To check the vanes of a dry vacuum pump, a fitter takes off the end of its chamber while rotor and motor stay. That end is this part. Heights in mm, outward from the cylinder's end face.
- Cylinder: cast iron, 198 across, eight M8 on a 180 circle. Two 6 mm dowels stand about 180 apart, one above and one below the axis; their spacing scatters. Refitting must restore a 0.1 mm gap between rotor and bore, which lies left of the axis.
- Rotor: end face 0.3 away when cold.
- Separable roller bearing: outer ring 62 × 16, outer face at 29. Its inner ring, 37.5 across, stays on the shaft.
- Shaft seal: 40 × 52 × 7, at height 4.
- Bearing cap: 15 high, three M6 on a 78 circle.
- A hood stands 47.5 in front of the cylinder.
- 1.2 kN radially at the bearing; 80 kPa vacuum; up to 140 °C.
- Yearly need: 2,000.

The shield has to come off easily and return to the same place. Two M8 threads, left and right of the axis, take jacking screws that push against the cylinder's face and draw the shield off its dowels. The seal's 40 mm lip and the rollers pass over the 37.5 mm inner ring, so nothing on the shaft has to be removed.

On refitting, one dowel finds a round hole and the other a slot of 7 × 6.02 mm that points at it. Both then hold the sealing gap, whatever their exact spacing.

I cast it in iron, in sand, like the cylinder it is pinned to, so the two grow alike. The seats are turned and the running face is ground. The plate is 14 mm thick, with 12 mm under the screw heads. The hub ends at 29 mm, flush with the bearing, and with the cap on it reaches 44 mm, 3.5 mm short of the hood.

The part in CadQuery (millimetres):

```python
"""Service shield."""

from math import radians, tan
import cadquery as cq

PITCH = {6: 1}
CORE = {6: 5}
CLEAR = {8: 9}
SLIP = 0.02  # play of a dowel across its slot
SAND_STOCK = 3
FLANGE_D = 198
BOLT_R = 90
DOWEL_D = 6
DOWEL_SLOT = (7, DOWEL_D + SLIP)  # the second hole is long toward the first; both dowels hold the sealing gap
SHIELD_T, SPOT_Z, SPOT_D, GRIP_D, GRIP_L, HUB_D, HUB_H = 14, 12, 14, 196, 6, 94, 29
SEAL_IN = 40
SEAL_OUT = 52
SEAL_Z = 4
BEARING_OUT = 62
ROLLER_W = 16
CAP_SCREW_R = 39


def slope(length, angle):
    return length * tan(radians(angle))


rim, hub = FLANGE_D / 2, HUB_D / 2
web, top = HUB_H - ROLLER_W, HUB_H

# the cast walls lean by 0.6 over their full height, sand stock included
rim_at_grip = rim + 0.6 * (SHIELD_T - GRIP_L) / (SHIELD_T + SAND_STOCK)
hub_at_top = hub + 0.6 * SAND_STOCK / (top + SAND_STOCK - SHIELD_T)

part = (
    cq.Workplane("XZ")
    .polyline([
        ((SEAL_IN + 1) / 2, 0),
        (GRIP_D / 2, 0),
        (GRIP_D / 2, GRIP_L),
        (rim_at_grip, GRIP_L),
        (rim, SHIELD_T),
        (hub + 0.6, SHIELD_T),
        (hub_at_top, top),
        (BEARING_OUT / 2, top),
        (BEARING_OUT / 2, web),
        (SEAL_OUT / 2, web),
        (SEAL_OUT / 2, SEAL_Z),
        ((SEAL_IN + 1) / 2, SEAL_Z),
    ])
    .close()
    .revolve(360, (0, 0, 0), (0, 1, 0))
)
part = (
    part.edges("%CIRCLE")
    .filter(lambda e: abs(e.Center().z - SHIELD_T) < 1e-3)
    .fillet(3)
)

# ribs
rib = (
    cq.Workplane("XY", origin=((rim + hub) / 2 - 8, 0, SHIELD_T - 1))
    .placeSketch(cq.Sketch().rect(rim - hub - 6, 9).vertices().fillet(3))
    .extrude(10, taper=3)
)
for angle in (45, 135, 225, 315):
    part = part.union(rib.rotate((0, 0, 0), (0, 0, 1), angle))

# shield screws, jack holes and the round dowel hole
part = (
    part.copyWorkplane(cq.Workplane("XY", origin=(0, 0, SHIELD_T)))
    .polarArray(BOLT_R, 22.5, 360, 8)
    .cboreHole(CLEAR[8], SPOT_D, SHIELD_T - SPOT_Z)
    .polarArray(BOLT_R, 0, 360, 2)
    .hole(8)
    .pushPoints([(0, BOLT_R)])
    .hole(DOWEL_D)
)
part = part.cut(
    cq.Workplane("XY", origin=(0, -BOLT_R, 0)).slot2D(*DOWEL_SLOT, 90).extrude(SHIELD_T)
)

# tapped holes for the cap screws
size, depth = 6, 14
core_depth = depth + 3 * PITCH[size]
tapped = (
    cq.Workplane("XZ")
    .polyline([
        (0, 0),
        (size / 2, 0),
        (size / 2, -depth),
        (CORE[size] / 2, -depth),
        (CORE[size] / 2, -core_depth),
        (0, -core_depth - slope(CORE[size] / 2, 20)),
    ])
    .close()
    .revolve(360, (0, 0, 0), (0, 1, 0))
)
part = part.cut(
    cq.Workplane("XY", origin=(0, 0, top))
    .polarArray(CAP_SCREW_R, 30, 360, 3)
    .eachpoint(lambda loc: tapped.val().moved(loc), True)
)

result = part
```
